Rinse water reaches a hull robot through a quick coupling at its stern. Something must hold the coupling's nipple where a hand can reach it, clear of the frame.

Coordinates: x from the centre line, y aft, z up from the hull.
- Nipple: axis along y at x = -69, z = 74.5; M12 thread, with an 18 mm hexagon nut in front and a 17 mm hexagon behind.
- Its seat must lie 5 to 15 mm behind the frame's tail, which is at y = 330.
- Fixing: the outer face of the right side plate, at x = -85.8, with M4 threads at y = 307 and 321, z = 102. At the tail this plate ends at z = 88, above the nipple.
- Hand force on the coupling: 100 N along y.
- Sea water; 100 a year.

The nipple needs a face across the robot, and the threads lie in a face along it. One sheet with a single bend joins the two. I use aluminium 5052-H32, 3.42 mm thick, because it bends without cracking and stands sea water; it is anodised afterwards.

The flange is 24 mm high and runs 32 mm forward along the side plate from a bend of 4 mm radius. Two 4.5 mm holes match the threads. The cross face lies at y = 337 to 340, clear behind the tail, and reaches down past the end of the side plate to the nipple.

The nipple's hole is 12.2 mm, with nearly 7 mm of metal beside and below it, so both hexagons find a full seat. A push of 100 N acts 13 mm from the bend: 1,280 / 47 = 27 MPa there, with a similar stress from twist. The cross face's free corners are rounded.

CAD program (build123d, mm):

```python
"""Hose bracket. Here x is the robot's x, y is its -z, and z points aft from the cross face's front at the robot's y = 337."""

import math
from collections import namedtuple
from build123d import *

UP = (0, 0, 1)
DECK_T = 3.42
PLATE = 4.76
CLEAR = {3: 3.4, 4: 4.5, 5: 5.5, 6: 6.6}
FRAME_IN = 81  # inner face of a side plate
FRAME_OUT = FRAME_IN + PLATE
TAIL_Y = 330
HOSE_AT = (-69, 74.5)
HOSE_HOLE = 12.2
BRACKET_Y, BRACKET_Z, BRACKET_EYE, BRACKET_R, BRACKET_LEG = TAIL_Y + 7, (90, 114), 26, 4, 32  # the hose's nipple stands clear behind the tail
BRACKET_SCREWS = [(307, 102), (321, 102)]


def polar(r, angle, about=(0, 0)):
    return about[0] + r * math.cos(math.radians(angle)), about[1] + r * math.sin(math.radians(angle))


def outline(corners, plane=Plane.XY):
    """A sketch through corners (x, y) or (x, y, radius)."""
    with BuildSketch(plane) as sketch:
        with BuildLine():
            Polyline(*[c[:2] for c in corners], close=True)
        make_face()
        for x, y, radius in (c for c in corners if len(c) == 3):
            fillet(sketch.vertices().sort_by_distance((x, y, 0))[0], radius)
    return sketch.sketch


def half_section(profile):
    """A turned piece's section from corners (diameter, z) or (diameter, z, chamfer); a negative chamfer is a radius."""
    with BuildSketch(Plane.XZ) as sketch:
        with BuildLine():
            Polyline(*[(c[0] / 2, c[1]) for c in profile], close=True)
        make_face()
        for d, z, size in (c for c in profile if len(c) == 3):
            corner = sketch.vertices().sort_by_distance((d / 2, z, 0))[0]
            chamfer(corner, size) if size > 0 else fillet(corner, -size)
    return sketch.sketch


Bore = namedtuple("Bore", "at along d depth thread thread_depth sink reamed", defaults=(0, 0, 0, False))


def drilled(at, along, d, depth, sink=0, reamed=False):
    return Bore(at, along, d, depth, 0, 0, sink, reamed)


def holes(bores):
    """What drill, tap and countersink take out."""
    cuts = []
    for b in bores:
        mouth = b.thread or b.d
        profile = [(0, 0), *([(b.sink, 0), (mouth, (b.sink - mouth) / 2)] if b.sink else [(mouth, 0)])]
        profile += [(b.thread, b.thread_depth), (b.d, b.thread_depth)] if b.thread else []
        with BuildPart() as cut:
            revolve(half_section([*profile, (b.d, b.depth), (0, b.depth + 0.3 * b.d)]), Axis.Z)
        cuts.append(Plane(b.at, z_dir=b.along) * cut.part)
    return cuts


Flange = namedtuple("Flange", "start end angle leg")


def flanges(folds, t, r):
    """Flanges folded down from a sheet that lies on z = 0; the sheet is to the left of each line."""
    solids = []
    for f in folds:
        along = Vector(*f.end) - Vector(*f.start)
        out = along.normalized().cross(Vector(UP))
        arc = lambda radius, share: polar(radius, 90 - share * f.angle, (0, -r))
        tips = [polar(f.leg, -f.angle, arc(radius, 1)) for radius in (r, r + t)]
        with BuildPart() as flange:
            with BuildSketch(Plane(f.start, x_dir=out, z_dir=-along)):
                with BuildLine():
                    ThreePointArc(arc(r, 0), arc(r, 0.5), arc(r, 1))
                    Polyline(arc(r, 1), *tips, arc(r + t, 1))
                    ThreePointArc(arc(r + t, 1), arc(r + t, 0.5), arc(r + t, 0))
                    Line(arc(r + t, 0), arc(r, 0))
                make_face()
            extrude(amount=along.length, dir=along.normalized())
        solids.append(flange.part)
    return solids


def fold(a, b, leg, angle=90, relief=0.3):
    """A flange along the edge a to b, a little short of both corners."""
    step = (Vector(*b) - Vector(*a)).normalized() * relief
    return Flange((a[0] + step.X, a[1] + step.Y), (b[0] - step.X, b[1] - step.Y), angle, leg)


BRACKET_FOLDS = [fold(*[(BRACKET_R - FRAME_OUT, -z) for z in BRACKET_Z], BRACKET_LEG, relief=0)]
BRACKET_HOLES = [drilled((-FRAME_OUT - DECK_T, -z, y - BRACKET_Y), (1, 0, 0), CLEAR[4], DECK_T + 1) for y, z in BRACKET_SCREWS]


def bracket_face():
    """Drawn in the robot's x and -z."""
    (x, z), r, heel = HOSE_AT, BRACKET_EYE / 2, BRACKET_R - FRAME_OUT
    with BuildSketch() as face:
        add(outline([(heel, -BRACKET_Z[1]), (x, -BRACKET_Z[1], 5), (x + r, -BRACKET_Z[0], 10), (x + r, r - z, 10), (heel, r - z, 10)]))
        with Locations((x, -z)):
            Circle(HOSE_HOLE / 2, mode=Mode.SUBTRACT)
    return face.sketch


with BuildPart() as bracket:
    extrude(bracket_face(), DECK_T, dir=UP)
    add(flanges(BRACKET_FOLDS, DECK_T, BRACKET_R))
    add(holes(BRACKET_HOLES), mode=Mode.SUBTRACT)

result = bracket.part
```
